When a drone's arm is packed, its two folded propeller blades lie side by side above the arm and would flap on the road. Design something that keeps them still. Datum: the axis of the arm, a 40 mm round tube.

Where the part sits, near the tips, both blades lie within 49.6 mm either side of centre and between 106 and 116 mm above the axis. An 8 mm hose in clips 12 mm wide hangs 33 mm below the axis at the clips, and sags between them to as much as 59 mm below it where the part sits.

The user takes the part off and puts it back with no tools and often in gloves. It must not scratch the blades or wander in transit. Each blade weighs about 0.11 kg. It may get wet. It comes off before every flight. 2,400 a year.

Foam grips the tube and is kind to the blades, so one flat piece can do both jobs with no catch. I cut it by laser from 15 mm sheet, which needs no mould.

The lower hole is 37 mm, so the foam squeezes a 40 mm tube and stays put. It is open underneath, and the mouth spreads when the user pulls upward. The two legs below it run down to 64 mm under the axis and stand at least 28 mm apart, so they straddle the hose and its clips and help the part on.

The blades pass through a window 100 mm wide and 12 high, from 105 to 117 mm above the axis. The side gap is only 0.4 mm at the closest, and the window's rounded corners may brush the blades, but a touch of soft foam does no harm. There is 1 mm to spare above and below the blades. A window 32 mm high, with its floor at 85 mm, would be easier to slip over the tips, but it would leave 21 mm below the blades, free for them to flap up and down. The flatter tips still slip into the low one. A 13 mm rim closes the window at the top and sides.

The model, in CadQuery:

```python
"""Blade holder, lying flat: the arm's axis is the z axis, and y points up from it."""

import cadquery as cq

HOLDER_T, HOLDER_W, HOLDER_TOP, HOLDER_UNDER, HOLDER_RIM, HOLDER_WINDOW_H = 15, 126, 130, -64, 13, 12
HOLDER_LEG = [(14, -10), (20, HOLDER_UNDER), (42, HOLDER_UNDER), (HOLDER_W / 2, 20)]
HOLDER_HOLE = 37  # firm EVA, squeezed onto the tube


def both_sides(half):
    """A whole outline from its +x half."""
    return half + [(-x, y) for x, y in reversed(half)]


points = both_sides([*HOLDER_LEG, (HOLDER_W / 2, HOLDER_TOP)])
radii = [0, 5, 8, 20, 14, 14, 20, 8, 5, 0]

holder = cq.Workplane("XY").polyline(points).close().extrude(HOLDER_T)
for (x, y), r in zip(points, radii):
    if r:
        corner = cq.selectors.NearestToPointSelector((x, y, HOLDER_T / 2))
        holder = holder.edges("|Z").edges(corner).fillet(r)

hole = cq.Workplane("XY").circle(HOLDER_HOLE / 2).extrude(HOLDER_T)
window = (
    cq.Workplane("XY")
    .center(0, HOLDER_TOP - HOLDER_RIM - HOLDER_WINDOW_H / 2)
    .rect(HOLDER_W - 2 * HOLDER_RIM, HOLDER_WINDOW_H)
    .extrude(HOLDER_T)
    .edges("|Z")
    .fillet(HOLDER_WINDOW_H / 3)
)

result = holder.cut(hole).cut(window)
```
